- This shaft links a mitre gear to the wave generator of the reducer that turns a robot's tool.
- Datum: the point where the axes of the two mitre gears cross. All distances run from there along the shaft.
- Mitre gear: 8 mm bore, its back at 22 mm, two set screws at 18.5 mm. The other gear's shaft ends 10 mm from the datum on its own axis.
- Two ball bearings, 10 x 22 x 6 mm, start at 25.5 and at 54 mm. Their inner rings turn with the shaft.
- Wave generator: 8 mm bore from 63 to 74.5 mm, round for its first 0.5 mm and D-shaped from there on, with a flat 0.5 mm deep. It must be clamped endwise.
- Peak torque 0.46 N m, 3,000 rpm, both directions, in gear grease.
- 400 a year.

Torque hardly matters here: 0.46 N m in an 8 mm shaft gives about 5 MPa. The bores of the bought parts set the diameters, and the work lies in placing them exactly.

The shaft is turned from C45 and runs from 10 to 74 mm. In the middle a 13 mm collar fills the space between the bearings, from 31.5 to 54 mm. Each bearing is pressed on from its own end against the collar. Their seats are ground to 10.01 mm for a light press fit.

Both ends are 7.98 mm, so gear and generator slide on. The steps at 22 and 63 mm locate them. Each end has a flat 0.5 mm deep: one takes a set screw of the gear, the other drives the generator's D-shaped bore.

The generator is clamped by an M4 screw in the shaft's end, threaded 10 mm deep. The shaft stops 0.5 mm short of the generator's face, so the screw's washer presses on the generator and not on the shaft.

CAD program (CadQuery, mm):

```python
"""J6 shaft."""

import cadquery as cq

TIGHT = 0.01
PITCH = 0.7
TAP_DRILL = 3.3
FLAT = 0.5
GENERATOR_FACE = 6.5
GENERATOR_SCREW = 4
MITRE_BACK = 22
SMALL_BEARING = (10, 22, 6)
WRIST_FOOT = 58
BEARING_A = 25.5
J6_BEARING_B = 54
SHAFT_END = 8
SHAFT_COLLAR = 13
SHAFT_TIP = 10
J6_SHOULDER = 63
J6_PLATE_T = 10
J6_SEAT = WRIST_FOOT + J6_PLATE_T
J6_END = J6_SEAT + GENERATOR_FACE - 0.5


def rod(d, low, high):
    return cq.Workplane("XY", origin=(0, 0, low)).circle(d / 2).extrude(high - low)


def cut_flat(body, d, low, high):
    flat = cq.Workplane("XY", origin=(d / 2 - FLAT, 0, low)).box(2, d, high - low, centered=(False, True, False))
    return body.cut(flat)


def generator_thread(depth=10):
    """The tapped hole of the end screw, with its drill point."""
    r, core = GENERATOR_SCREW / 2, TAP_DRILL / 2
    deep = depth + 3 * PITCH
    return (
        cq.Workplane("XZ", origin=(0, 0, J6_END))
        .polyline([(0, 1), (r, 1), (r, -depth), (core, -depth), (core, -deep), (0, -deep - 0.6 * core)])
        .close()
        .revolve(360, (0, 0), (0, 1))
    )


# the ends, the bearing seats and the collar between the bearings
ends = rod(SHAFT_END - 0.02, SHAFT_TIP, J6_END).edges("%CIRCLE").chamfer(0.3)
seats = rod(SMALL_BEARING[0] + TIGHT, MITRE_BACK, J6_SHOULDER).edges("%CIRCLE").chamfer(0.4)
collar = rod(SHAFT_COLLAR, BEARING_A + SMALL_BEARING[2], J6_BEARING_B)
shaft = ends.union(seats).union(collar)

for low, high in [(SHAFT_TIP, MITRE_BACK - 0.5), (J6_SHOULDER + 0.5, J6_END)]:
    shaft = cut_flat(shaft, SHAFT_END, low, high)

result = shaft.cut(generator_thread())
```
